We need 1,000 closing plates a year for the underside of a robot's base, which stands flat on a table and is hosed down. Taking the base's vertical axis as datum, the plate lies in a recess 189 mm across and 9.5 mm deep, over an opening 158 mm across. Six M4 threads lie on a 174 mm circle, the first 30° from straight ahead. A gasket, 0.85 mm thick when squeezed, goes between. The recess breaks out through the base's flat rear face, 87 mm behind the axis. Nothing may touch the table. On its inner side the plate carries a circuit board on four M3 studs, 6 mm long, in a 56 × 84 mm rectangle centred 22 mm ahead of the axis, the long side across. The board's cable screens are earthed through those studs.

The gasket sets the main demand: the screws are 87 mm apart, and the plate must press evenly between them. I use S235 steel 8 mm thick, eight times as stiff as a 4 mm sheet. Its 1.7 kg sits at the foot, where it does no harm.

With the gasket squeezed, the underside is 9.5 − 0.85 − 8 = 0.65 mm clear of the table. Screw heads must therefore be sunk. Counterbores 10 mm wide and 4 mm deep hide button heads 2.2 mm high and leave 4 mm of steel under them.

The outline is a 188 mm disc with a flat 86 mm behind the axis, so it stays 1 mm inside the rear face. The board's studs screw straight into four tapped M3 holes, which also earth the screens. These holes go right through the plate, so the studs are set in anaerobic thread sealant; without it, hose water would creep along the threads into the base. Tightened down, the studs still touch metal and carry the earth. The blank is laser cut, drilled and tapped in a jig, counterbored, and zinc plated against the wet.

The part in CadQuery (millimetres):

```python
"""Bottom plate."""

import math
import cadquery as cq

PAD_X = -80
CLEAR = {2.5: 2.9, 3: 3.4, 4: 4.5, 5: 5.5, 6: 6.6, 8: 9, 12: 13.5}


def circle_of(pcd, count, start=0):
    return tuple((pcd / 2 * math.cos(a), pcd / 2 * math.sin(a)) for a in (math.radians(start + 360 * k / count) for k in range(count)))


def corners(x, y):
    return ((x, y), (-x, y), (-x, -y), (x, -y))


BOTTOM_D = 188
BOTTOM_T = 8
BOTTOM_SCREWS = circle_of(174, 6, 30)
PLATE_T = 4
BOARD_AT = (22, 0)
BOARD_SCREWS = corners(28, 42)

BOARD_POSTS = tuple((BOARD_AT[0] + x, BOARD_AT[1] + y) for x, y in BOARD_SCREWS)


def bottom_outline(d):
    """Round, with a flat that stays inside the foot's rear face."""
    flat_x = PAD_X - 6
    flat_y = math.sqrt((d / 2) ** 2 - flat_x**2)
    return cq.Workplane("XY").moveTo(flat_x, -flat_y).threePointArc((d / 2, 0), (flat_x, flat_y)).close()


result = (
    bottom_outline(BOTTOM_D)
    .extrude(BOTTOM_T)
    .faces(">Z")
    .workplane(origin=(0, 0, 0))
    .pushPoints(BOARD_POSTS)
    .hole(3)
    .faces("<Z")
    .workplane(origin=(0, 0, 0))
    .pushPoints(BOTTOM_SCREWS)
    .cboreHole(CLEAR[4], 10, BOTTOM_T - PLATE_T)
)
```
